This closes the top of a wheeled theatre cabinet; 50 a year. Spills must run off, and it needs an earth point.

Measure from the centreline, the front plane and the floor. Side panels stand at ±228 mm, each with a foam strip squeezed to 1 mm. Their outline climbs the front plane from 1,064, turns through a 75 mm radius and falls rearward at 10.4° to 1,093 high at 685 back.

A pedestal rises through the front: 174 mm wide at the front plane, from 1,083 up, and 205 wide on the slope. There its rear shells press a foam strip onto the cover, as far as 396 back.

On the slope, from a point 542 back: a steel deck below has M4 threads at ±185 across and ±85 along; a 7 kg screen's post has four M6 on a 60 mm circle, 76 forward; an M32 cable gland sits 82 rearward.

The outline is the same across the whole width, so one bent sheet does it: 2 mm 5052-H32, which takes the 75 mm brow and the tight rear bend without cracking. It is 454 mm wide, leaving each foam strip its 1 mm.

The slope sheds liquid to the rear, where a 15 mm lip turns down. The screen's weight goes into the steel deck, with the sheet clamped between, so the sheet needs no ribs.

The pedestal's opening starts at 1,081 in the front face. That leaves a 17 mm strip below it, which ties the two sides of the front together. On the slope the opening narrows to 189 mm under the 205 mm shells, so a ledge about 8 mm wide stands under each flank for the foam.

The laser cuts every hole before bending: four for M4, four for M6, 32.4 mm for the gland and 4 mm for an earth stud.

The part in OpenSCAD (millimetres):

```openscad
// Top cover. x runs from the centreline and z up from the floor; y runs rearward, and its zero lies 292 mm behind the front plane.

$fn = 180;

CLEAR_4 = 4.5;
CLEAR_6 = 6.6;
GASKET_GAP = 1;
HALF_W = 248;
FRONT_Y = -292;
SEAM_Z = 1063;
TOP_REAR = [393, 1093];
TOP_SLOPE = 10.4;
BROW_R = 75;
SIDE_DEPTH = 20;
PANEL_T = 2;
PANEL_BEND = 5;
INNER_X = HALF_W - SIDE_DEPTH - GASKET_GAP;
NOTCH_Y = -203;
TOP_EARTH = [-170, 60];
TOP_DECK_Y = 250;
TOP_SCREWS = [370, 170];
PEDESTAL_TOP = 1620;
CHIN_Z = 1083;
PEDESTAL_R = [104, 97.5];  // at the chin and at the top
CHIN_R = 38;
BACK_Y = -87;
BACK_LEAN = 22;
BACK_R = 45;
GLAND = 32;
SCREEN_HOLE = GLAND + 0.4;
SCREEN_POST_Y = 175;
SCREEN_POST_PCD = 60;
SCREEN_FOOT = (SCREEN_POST_Y - TOP_DECK_Y) / cos(TOP_SLOPE);
SCREEN_LEAD = [0, 82];

function unit(v) = v / norm(v);

// Points of the arc of radius r that rounds corner p between a and b.
function rounded(a, p, b, r) =
    let (
        u = unit(a - p),
        v = unit(b - p),
        half = acos(u * v) / 2,
        centre = p + unit(u + v) * r / sin(half),
        from = p + u * r / tan(half) - centre,
        start = atan2(from[1], from[0]),
        turn = (u[1] * v[0] - u[0] * v[1] > 0 ? 1 : -1) * (180 - 2 * half),
        n = ceil($fn * abs(turn) / 360)
    )
    [for (k = [0:n]) centre + r * [cos(start + turn * k / n), sin(start + turn * k / n)]];

function xy(p) = [p[0], p[1]];

// A polygon; a third number rounds that corner.
module outline(points) {
    n = len(points);
    polygon([
        for (i = [0:n - 1])
            let (p = points[i])
            each len(p) > 2
                ? rounded(xy(points[(i + n - 1) % n]), xy(p), xy(points[(i + 1) % n]), p[2])
                : [p]
    ]);
}

// The right-hand points, then their mirror images in reverse order.
function both_sides(right) = concat(right, [
    for (i = [len(right) - 1:-1:0])
        [for (k = [0:len(right[i]) - 1]) k == 0 ? -right[i][k] : right[i][k]]
]);

// Height of the cabinet's sloping top.
function top_z(y) = TOP_REAR[1] + (TOP_REAR[0] - y) * tan(TOP_SLOPE);

function back_y(z) = BACK_Y + (PEDESTAL_TOP - z) * tan(BACK_LEAN);

// On the top cover's slope: one flank of the pedestal's foot, so far inside it.
function notch_side(inset) =
    let (x = PEDESTAL_R[0] - 0.5 - inset)
    [
        [x, NOTCH_Y],
        [x, (back_y(top_z(100)) - 1 - inset) / cos(TOP_SLOPE), BACK_R + 1 - inset]
    ];

module on_top(y, below = 0) {
    translate([0, y, top_z(y)])
        rotate([-TOP_SLOPE, 0, 0])
            translate([0, 0, -below])
                children();
}

module hole(r) {
    cylinder(r = r, h = 6, center = true);
}

t = PANEL_T;
rear = TOP_REAR[0] - 2;
drop = 1078;
sink = t / cos(TOP_SLOPE);
wide = PEDESTAL_R[0] - 0.5;
chin = 90.5;

module panel() {
    rotate([90, 0, 90])
        linear_extrude(height = 2 * INNER_X, center = true)
            outline([
                [FRONT_Y, SEAM_Z + 1],
                [FRONT_Y, top_z(FRONT_Y), BROW_R],
                [rear, top_z(rear), PANEL_BEND + t],
                [rear, drop],
                [rear - t, drop],
                [rear - t, top_z(rear - t) - sink, PANEL_BEND],
                [FRONT_Y + t, top_z(FRONT_Y + t) - sink, BROW_R - t],
                [FRONT_Y + t, SEAM_Z + 1]
            ]);
}

// the pedestal rises through a notch
module notch() {
    translate([0, -205, 0])
        rotate([90, 0, 0])
            linear_extrude(height = 100)
                outline(both_sides([
                    [chin, CHIN_Z - 2, CHIN_R - 4],
                    [chin, 1145],
                    [wide, 1192],
                    [wide, 1220]
                ]));
    on_top(0)
        linear_extrude(height = 10, center = true)
            outline(both_sides(concat([[wide, -215], [wide, NOTCH_Y]], notch_side(9))));
}

difference() {
    panel();
    notch();
    on_top(TOP_DECK_Y, PANEL_T) {
        for (sx = [-1, 1], sy = [-1, 1])
            translate([sx * TOP_SCREWS[0] / 2, sy * TOP_SCREWS[1] / 2, 0])
                hole(CLEAR_4 / 2);
        translate([0, SCREEN_FOOT, 0])
            for (k = [0:3])
                rotate([0, 0, 45 + k * 90])
                    translate([SCREEN_POST_PCD / 2, 0, 0])
                        hole(CLEAR_6 / 2);
        translate(SCREEN_LEAD)
            hole(SCREEN_HOLE / 2);
    }
    on_top(TOP_EARTH[1])
        translate([TOP_EARTH[0], 0, 0])
            hole(2);
}
```
